A motor's power socket must come off without soldering, so each of its four blades plugs into a contact on an internal lead. Design that contact.

Heights are from the motor's top face. The blade comes from above. It is 0.6 mm thick and 2.2 mm wide, and its end stops at 1.0. The contact stands in a plastic cell, 2.8 mm across the blade's thickness and 2.7 mm along its width, open above, with its rim at 3.9. The cell's floor lies at 0.3 and is 1.1 mm thick, with a slot of 2 by 1 mm through it, the 2 mm across the blade's thickness. Below the floor there is room down to -2.9 for the lead, an AWG 22 wire. The contact must float a little to find its blade. It carries 2.7 A steadily and 8.7 A at peak, at about 100 °C. Four go in each motor: 80,000 a year.

At 80,000 a year, a flat fork stamped from 0.5 mm strip needs no bending at all. Its two prongs grip the blade 2.1 mm above its end. The gap there is 0.44 mm, so the 0.6 mm blade spreads each prong by 0.08 mm. A prong is 0.5 mm wide and 3.7 mm long from the slot's root, which gives about 3 N and a bending stress of 3 × 110,000 × 0.08 × 0.5 / (2 × 3.7²) = 480 MPa; the wings stiffen it, which brings nearly 600. That calls for spring-hard phosphor bronze, tinned for the contact and the solder.

Wings 2.5 mm wide stand on the cell's floor and take the push of the blade. The 1.7 mm stem drops through the 2 mm slot with 0.15 mm a side, which lets the fork float. Below the floor the stem has a 0.8 mm eye for the lead. Once soldered, the lead keeps the fork from lifting out. The tips open to 1.1 mm to catch the blade.

The part in build123d (millimetres):

```python
"""Lead fork, drawn flat: y is the height from the motor's top face, and z runs through the strip's thickness.
Each prong presses the blade with 3 N, the wings stand on the cell's floor (PLUG_FLOOR), and the lead that is soldered in its eye keeps it there."""

from build123d import *

BLADE_T = 0.6
PLUG_FLOOR = 0.3
FORK_T, FORK_W, FORK_TIP, FORK_ROOT, FORK_GAP, FORK_PINCH, FORK_GRIP_Z = 0.5, 1.7, 3.8, -0.6, 0.7, 0.16, 3.1
FORK_WING_W = 2.5
FORK_WING_H = 0.6
FORK_FOOT = -2.4
EYE_D = 0.8
EYE_Z = -1.5


def outline(corners, plane=Plane.XY):
    """A sketch through corners (x, y) or (x, y, radius)."""
    with BuildSketch() as sketch:
        with BuildLine():
            Polyline(*[c[:2] for c in corners], close=True)
        make_face()
        for corner in corners:
            if len(corner) > 2:
                fillet(sketch.vertices().sort_by_distance((*corner[:2], 0))[0], corner[2])
    face = sketch.face()
    return plane * (face if face.normal_at().Z > 0 else -face)


def mirrored(side):
    """Corners right of the y axis, and back through their mirror images."""
    return side + [(-x, *rest) for x, *rest in side[::-1]]


wing, prong, gap, grip = FORK_WING_W / 2, FORK_W / 2, FORK_GAP / 2, (BLADE_T - FORK_PINCH) / 2
side = [(prong, FORK_FOOT, 0.4), (prong, PLUG_FLOOR), (wing, PLUG_FLOOR, 0.15), (wing, PLUG_FLOOR + FORK_WING_H, 0.15), (prong, PLUG_FLOOR + FORK_WING_H, 0.15), (prong, FORK_TIP, 0.1),
        (prong - 0.3, FORK_TIP, 0.1), (grip, FORK_GRIP_Z + 0.15), (grip, FORK_GRIP_Z - 0.15), (gap, FORK_GRIP_Z - 0.5), (gap, FORK_ROOT, 0.3)]
with BuildPart() as fork:
    extrude(outline(mirrored(side)), amount=FORK_T)
    with Locations((0, EYE_Z)):
        Hole(EYE_D / 2)

result = fork.part
```
